Hoses to a harvester head leave the crane at a connection plate and must hang clear of the head, which reaches 665 mm to the side of the crane's last pin. A pair of equal arms holds that plate; design the arm, 240 a year.

From the pin's axis, with y outward and z up: the connection plate is 120 mm wide, 170 mm long and 10 mm thick. It sits between the arms with the middle of its underside at (1020, 305), its outer end sloping down by 25 degrees. The crane's tip is two 15 mm cheeks, 120 mm over their outer faces. Each tapers from a 56 mm radius at the pin to 75 mm at (250, 215).

Allow 1 kN on the connection plate for the hoses' weight and tugging, shared by both arms. Branches will brush past.

The arm has to carry little, but far out: 0.5 kN at about 1 m. A deep, thin plate on edge suits that, so it is laser-cut from 8 mm S355 and welded flat to the outside of the cheek. The two arms then stand 120 mm apart, just right for the connection plate between them.

It is deepest at the cheek and about 53 mm deep where it turns upward. A 13.5 mm hole there takes the screw of a spacer that ties the two arms together against side knocks. This is the weakest section: 500 x 675 / 3,680 = 92 MPa.

The outer end runs on to y 1080, so the connection plate can be welded along a good part of its length. The bends at the middle have large radii, 200 and 250 mm, along which a branch slides off. One trap remains: above the spacer's hole the arm and the cheek form a pocket about 100 mm wide, open outward and upward. A branch can lodge there, and is pulled out with the machine stopped. Both arms are the same blank.

The model, in FreeCAD:

```python
"""Hose arm, lying flat. From the pin's axis, x runs outward and y up: the brief's y and z."""

import math

import FreeCAD as App
import Part
from FreeCAD import Vector

WALL_T = 8
HOSE_ARM = [(120, 105, 10), (170, 30, 40), (335, -5, 50), (640, 235, 200), (1080, 290, 12), (1080, 350, 12), (620, 290, 250), (335, 62, 30), (215, 160, 10)]
HOSE_ARM_SCREW = (345, 38)
CLEARANCE = {3: 3.4, 4: 4.5, 5: 5.5, 6: 6.6, 8: 9, 10: 11, 12: 13.5, 14: 15.5, 16: 17.5, 18: 18.5, 30: 30.5}


def polar(radius, angle, about=(0, 0)):
    return Vector(about[0] + radius * math.cos(math.radians(angle)), about[1] + radius * math.sin(math.radians(angle)), 0)


def bearing(a, b):
    return math.degrees(math.atan2(b[1] - a[1], b[0] - a[0]))


def closed(bends):
    """A face from three-point arcs, joined by straight lines."""
    edges = []
    for this, following in zip(bends, [*bends[1:], bends[0]]):
        edges.append(Part.Arc(*this).toShape())
        edges.append(Part.LineSegment(this[-1], following[0]).toShape())
    return Part.Face(Part.Wire(edges))


def outline(corners):
    """A face through corners, each rounded by its radius."""
    bends = []
    for before, p, after in zip([corners[-1], *corners], corners, [*corners[1:], corners[0]]):
        way = bearing(before, p)
        turn = (bearing(p, after) - way + 180) % 360 - 180
        start = polar(-p[2] * math.tan(math.radians(abs(turn) / 2)), way, p)
        square = math.copysign(90, turn)
        centre = polar(p[2], way + square, start)
        bends.append([polar(p[2], way - square + turn * k / 2, centre) for k in range(3)])
    return closed(bends)


arm = outline(HOSE_ARM).extrude(Vector(0, 0, WALL_T))
arm = arm.cut(Part.makeCylinder(CLEARANCE[12] / 2, WALL_T + 2, Vector(*HOSE_ARM_SCREW, -1)))

result = arm
Part.show(result)
```
